Design the base of a rotating camera head: it joins housing, pan drive and bearing carrier. Datum: pan axis, underside.

- Carrier below: 134 mm square, pilot 60 mm and 3 mm high, M5 threads at (±52, ±48). A 47 mm bearing ends flush with the pilot's top, and must be held down.
- A 31 mm spacer and the fixed spindle pass through the middle.
- Worm drive on top: M4 at (±26, 66.5) and (±26, 74.5); two pins of 5 x 16 mm at (0, 45.5) and (0, 70) take its 940 N thrust along x and stand 6 mm proud.
- Encoder: M3 at (±13, -46).
- Housing round it: 126 mm wide inside, 166 long, M3 screws through its sides 8 mm up, at y = ±20 and ±60.
- End covers stand on its top face, 14 mm up.
- Rain reaches the underside outside the carrier. 150 a year.

Housing, drive and end covers take their position from this piece, so it is milled from 6061 plate, 126 x 166 x 14 mm. The full thickness puts the end covers at their height and gives the side screws metal: M3 threads, 7 mm deep, in the long edges.

A 60 mm bore, 3 mm deep, centres it on the carrier. The hole above is only 42 mm, so its rim laps the 47 mm bearing by 2.5 mm and holds it down, and it clears the fixed 31 mm spacer all round.

The pins sit in reamed holes 11 mm deep and fill 10 mm of them. If one pin takes all 940 N, it presses the aluminium with 940 / (5 × 10) = 19 MPa on average. But the thrust acts about 3 mm above the face, 8 mm from the middle of the seated length, and tips the pin: at the hole's mouth the pressure reaches 19 + 6 × 940 × 8 / (5 × 10²) = 109 MPa. 6061-T6 yields at about 275 MPa, so the holes stand it.

The drive's outer pin and outer screws lie beyond the carrier, over open air. All threads and pin holes from above are therefore blind, so no water gets up through them. The M5 screws are countersunk, which leaves the top flat under the drive.

The part in build123d (millimetres):

```python
"""Head floor. Here z starts at the foot of the camera head, so the underside lies at z = 75."""

import math
from collections import namedtuple
from build123d import *

Holes = namedtuple("Holes", "points normal d depth kind", defaults=["plain"])
UP = (0, 0, 1)
BOTH = (-1, 1)


def grid_of(xs, ys, zs):
    return [(x, y, z) for x in xs for y in ys for z in zs]


def pair(half, middle=0):
    return middle - half, middle + half


PITCH = {2.5: 0.45, 3: 0.5, 4: 0.7, 5: 0.8, 6: 1, 8: 1.25, 12: 1.75}  # ISO 261
CORE = {2.5: 2.05, 3: 2.5, 4: 3.3, 5: 4.2, 6: 5, 8: 6.8}
CLEAR = {2.5: 2.9, 3: 3.4, 4: 4.5, 5: 5.5, 6: 6.6, 8: 9}  # ISO 273
SUNK_HEAD = 2.24  # ISO 10642, in diameters
TAP_RUNOUT = 3  # pitches drilled past a blind thread
LEAD_IN = 0.5
BODY_Z = 75
FLOOR_T = 14
FLOOR_TOP = BODY_Z + FLOOR_T
PILOT_D = 60
PILOT_H = 3
COLLAR_TAPS = Holes(grid_of(pair(52), pair(48), [BODY_Z]), UP, 5, 13, "tap")
FLOOR_SINKS = Holes([(x, y, FLOOR_TOP) for x, y, _ in COLLAR_TAPS.points], UP, 5, FLOOR_T, "sunk")
FLOOR_HOLE = 42  # its rim holds the upper bearing down
BODY_R = 68
BODY_Y = 83
HOOD_T = 5
HOOD_IN = BODY_R - HOOD_T
FLOOR_PLAN = [(-HOOD_IN, -BODY_Y), (HOOD_IN, -BODY_Y), (HOOD_IN, BODY_Y), (-HOOD_IN, BODY_Y)]
HOOD_ROW, HOOD_ROW_Z = (-60, -20, 20, 60), 83
FLOOR_TAPS = [Holes(grid_of([s * HOOD_IN], HOOD_ROW, [HOOD_ROW_Z]), (s, 0, 0), 3, 7, "tap") for s in BOTH]
MODULE = 1.25
TEETH = 60
WORM_D = 16
WHEEL_D = MODULE * TEETH
WORM_X = (WHEEL_D + WORM_D) / 2
BLOCK_SCREWS, BLOCK_SCREW_Y = (21, 29), 26
BLOCK_TAPS = Holes(grid_of([WORM_X + x for x in BLOCK_SCREWS], pair(BLOCK_SCREW_Y), [0]), UP, 4, 8.5, "tap")
THRUST_PIN = (5, 16)
THRUST_PINS_X = (0, 24.5)
THRUST_SEATS = Holes([(WORM_X + x, 0, 0) for x in THRUST_PINS_X], UP, THRUST_PIN[0], 11, "dowel")
READER_SCREWS = grid_of([-46], pair(13), [20])
READER_TAPS = Holes([(x, y, 0) for x, y, _ in READER_SCREWS], UP, 3, 7, "tap")


def rod(d, z0, z1, at=(0, 0), mode=Mode.ADD, plane=Plane.XY):
    with Locations(plane.location * Pos(at[0], at[1], (z0 + z1) / 2)):
        Cylinder(d / 2, abs(z1 - z0), mode=mode)


def outline(points, r=0, plane=Plane.XY):
    with BuildSketch(plane) as sketch:
        with BuildLine():
            Polyline(*points, close=True)
        make_face()
        if r:
            fillet(sketch.vertices(), r)
    return sketch.sketch


def prism(points, z0, z1, r=0, plane=Plane.XY, mode=Mode.ADD):
    extrude(outline(points, r, plane.offset(z0)), amount=z1 - z0, dir=plane.z_dir, mode=mode)


def seats(holes, lift=0):
    """A place at the mouth of each hole, with z out of it."""
    return [Plane(point, z_dir=holes.normal).location * Pos(0, 0, lift) for point in holes.points]


def drill(*sets):
    hanging = (Align.CENTER, Align.CENTER, Align.MAX)
    for holes in sets:
        d = CLEAR[holes.d] if holes.kind == "sunk" else holes.d
        with Locations(*seats(holes)):
            Cylinder(d / 2, holes.depth, align=hanging, mode=Mode.SUBTRACT)
            if holes.kind == "tap":
                Cylinder(CORE[d] / 2, holes.depth + TAP_RUNOUT * PITCH[d], align=hanging, mode=Mode.SUBTRACT)
            if holes.kind == "sunk":
                Cone(d / 2, SUNK_HEAD * holes.d / 2, (SUNK_HEAD * holes.d - d) / 2, align=hanging, mode=Mode.SUBTRACT)


def turn(points, mode=Mode.ADD):
    revolve(outline(points, plane=Plane.XZ), Axis.Z, mode=mode)


def seat_bore(d, mouth, floor):
    """A bore about z with a lead-in at its mouth."""
    turn([(0, mouth), (d / 2 + LEAD_IN, mouth), (d / 2, mouth + math.copysign(LEAD_IN, floor - mouth)), (d / 2, floor), (0, floor)], Mode.SUBTRACT)


def on_floor(holes):
    """Holes of worm drive and encoder, given with the worm toward +x, turned to lie in the floor with the worm toward +y."""
    return holes._replace(points=[(-y, x, FLOOR_TOP) for x, y, _ in holes.points])


with BuildPart() as floor:
    prism(FLOOR_PLAN, BODY_Z, FLOOR_TOP, 1)
    seat_bore(PILOT_D, BODY_Z, BODY_Z + PILOT_H)
    rod(FLOOR_HOLE, BODY_Z, FLOOR_TOP, mode=Mode.SUBTRACT)
    drill(FLOOR_SINKS, on_floor(BLOCK_TAPS), on_floor(READER_TAPS), on_floor(THRUST_SEATS), *FLOOR_TAPS)

result = floor.part
```
